The lowest tray of a serving robot needs a lining that keeps dishes from sliding when the robot brakes at 2 m/s², and holds half a litre of spilled drink while it stands level. The tray measures 390 × 496 mm inside its upright lips, which have an inside bend radius of 2 mm and leave the rounded corners open; four screw heads, 7.6 mm across and 2.2 mm high, stand on it at x ±167, y ±25 from its centre. It carries 10 kg of plates, some of them hot, is lifted out daily for washing, and is made 3,000 times a year.

Hot plates, grip and daily washing point to silicone, pressed in a two-plate mould. Braking at 2 m/s² needs a friction of only 0.2, which silicone exceeds.

The mat is 384 × 490 mm, 3 mm clear of the lips on each side. Silicone needs that room: pressed to about ±0.5%, the mat can come out 2.5 mm too long, and at 0.27 mm per metre and kelvin it grows by another 2.6 mm when hot plates warm it by 20 K. That takes 5.1 mm of the 6 mm to spare in all, so the mat still lies flat and lifts out easily. With 0.3 mm on each side, it would jam between the lips and buckle. Its lower edge is chamfered by 1.5 mm to sit over the tray's bend. Because the tray's corners are open, the mat has to hold the liquid itself. A closed rim 4 mm thick rises 8 mm above the floor and holds about 1.4 litres when level.

The floor is 3 mm thick. Pockets 13 mm across and 2.2 mm deep take the screw heads from below and leave 0.8 mm of silicone above them, so the surface stays flat and closed. The same spread and growth shift the pockets by up to 1.7 mm, 167 mm from the centre. Pockets of 10 mm would have only 1.2 mm of room round the heads; these have 2.7 mm. The other 1 mm is for laying the mat in: the lips leave it more play than that, so it is shifted by hand until it drops over the four heads.

Ribs 0.6 mm high, in tiles of alternating direction round a rosette, keep plates off a wet film.

The part in build123d (millimetres):

```python
"""Low tray mat."""

import math
from build123d import *

DRAFT = math.tan(math.radians(1))
MAT_GAP = 3  # to the lips on each side, for silicone's moulding spread and its growth under hot plates
MAST_X = 199
STEP_OUT = 20
TRAY_L = 500
LOW_TRAY_W = 394
TRAY_T = 2
TRAY_R = 62
TRAY_PITCH = 50
TRAY_FIRST_HOLE = 13
TRAY_SCREW_IN = 32
MAT_T, MAT_RIM_H, MAT_RIM_T = 3, 11, 4
MAT_RIB_W, MAT_RIB_H, MAT_TILES, ROSETTE_R = 4, 0.6, 6, 60
ADD, CUT, KEEP = Mode.ADD, Mode.SUBTRACT, Mode.INTERSECT
XY = Plane.XY


def outline(corners):
    """A face through corners (u, v) or (u, v, radius)."""
    with BuildSketch() as sketch:
        Polygon(*[corner[:2] for corner in corners], align=None)
        for u, v, radius in (corner for corner in corners if len(corner) > 2):
            fillet(sketch.vertices().sort_by_distance((u, v, 0))[0], radius)
    return sketch.sketch


def inset(corners, by):
    """The corners of the same outline, moved inward."""
    points = [Vector(corner[:2]) for corner in corners]
    sense = math.copysign(1, sum(a.cross(b).Z for a, b in zip(points, points[1:] + points[:1])))
    moved = []
    for k, corner in enumerate(corners):
        before, after = (points[k] - points[k - 1]).normalized(), (points[(k + 1) % len(points)] - points[k]).normalized()
        point = points[k] + Vector(-before.Y - after.Y, before.X + after.X) * (sense * by / (1 + before.dot(after)))
        moved.append((point.X, point.Y, *(radius - by * math.copysign(1, sense * before.cross(after).Z) for radius in corner[2:])))
    return moved


def corners_of(u0, u1, v0, v1, radius=0):
    return [(u, v, radius) if radius else (u, v) for u, v in ((u0, v0), (u1, v0), (u1, v1), (u0, v1))]


def dots(points, d):
    with BuildSketch() as sketch:
        with Locations(*points):
            Circle(d / 2)
    return sketch.sketch


def pad(plane, section, start, end, mode=ADD):
    extrude(plane.offset(min(start, end)) * section, amount=abs(end - start), dir=plane.z_dir, mode=mode)


def blend(plane, sections, mode=ADD):
    loft([(plane.offset(level) * section).face() for level, section in sections], ruled=True, mode=mode)


def drafted(plane, corners, start, end, slope=DRAFT, mode=ADD):
    """An extrusion that narrows from start to end."""
    blend(plane, [(start, outline(corners)), (end, outline(inset(corners, slope * abs(end - start))))], mode)


def tray_holes(low):
    x = MAST_X + (0 if low else STEP_OUT) - TRAY_SCREW_IN
    rows = [-TRAY_PITCH / 2, TRAY_PITCH / 2] if low else [TRAY_FIRST_HOLE + k * TRAY_PITCH for k in range(3)]
    return [(side * x, y) for y in rows for side in (1, -1)]


def mat_ribs(width):
    """A chequer of ribbed tiles round a rosette."""
    across, along = (width - 50) / MAT_TILES, (TRAY_L - 50) / MAT_TILES
    steps = [k - (MAT_TILES - 1) / 2 for k in range(MAT_TILES)]
    tiles = [(i, j) for i in steps for j in steps if max(abs(i), abs(j)) > 1]
    with BuildSketch() as sketch:
        with Locations(*[(i * across, j * along) for i, j in tiles if (i + j) % 2]):
            with GridLocations(across / 5, 0, 5, 1):
                Rectangle(MAT_RIB_W, along - 6)
        with Locations(*[(i * across, j * along) for i, j in tiles if not (i + j) % 2]):
            with GridLocations(0, along / 6, 1, 6):
                Rectangle(across - 6, MAT_RIB_W)
        with PolarLocations(ROSETTE_R * 2 / 3, 20):
            Rectangle(ROSETTE_R / 2, MAT_RIB_W)
        Circle(ROSETTE_R / 4)
        Circle(ROSETTE_R / 4 - MAT_RIB_W, mode=CUT)
        RectangleRounded(width - 30, TRAY_L - 30, TRAY_R - 13, mode=KEEP)
    return sketch.sketch


width = LOW_TRAY_W
holes = tray_holes(True)

x, y = width / 2 - TRAY_T - MAT_GAP, TRAY_L / 2 - TRAY_T - MAT_GAP
edge = corners_of(-x, x, -y, y, TRAY_R)
with BuildPart() as part:
    drafted(XY, edge, 0, MAT_RIM_H)
    chamfer(part.edges().group_by(Axis.Z)[0], 1.5)
    drafted(XY, inset(edge, MAT_RIM_T), MAT_RIM_H, MAT_T, 5 * DRAFT, CUT)
    fillet(part.edges().group_by(Axis.Z)[-1], 1.2)
    pad(XY, dots(holes, 13), 0, 2.2, CUT)  # room for the screws' heads, also when the mat has grown
    extrude(XY.offset(MAT_T) * mat_ribs(width), amount=MAT_RIB_H, dir=(0, 0, 1), clean=False)

result = part.part
```
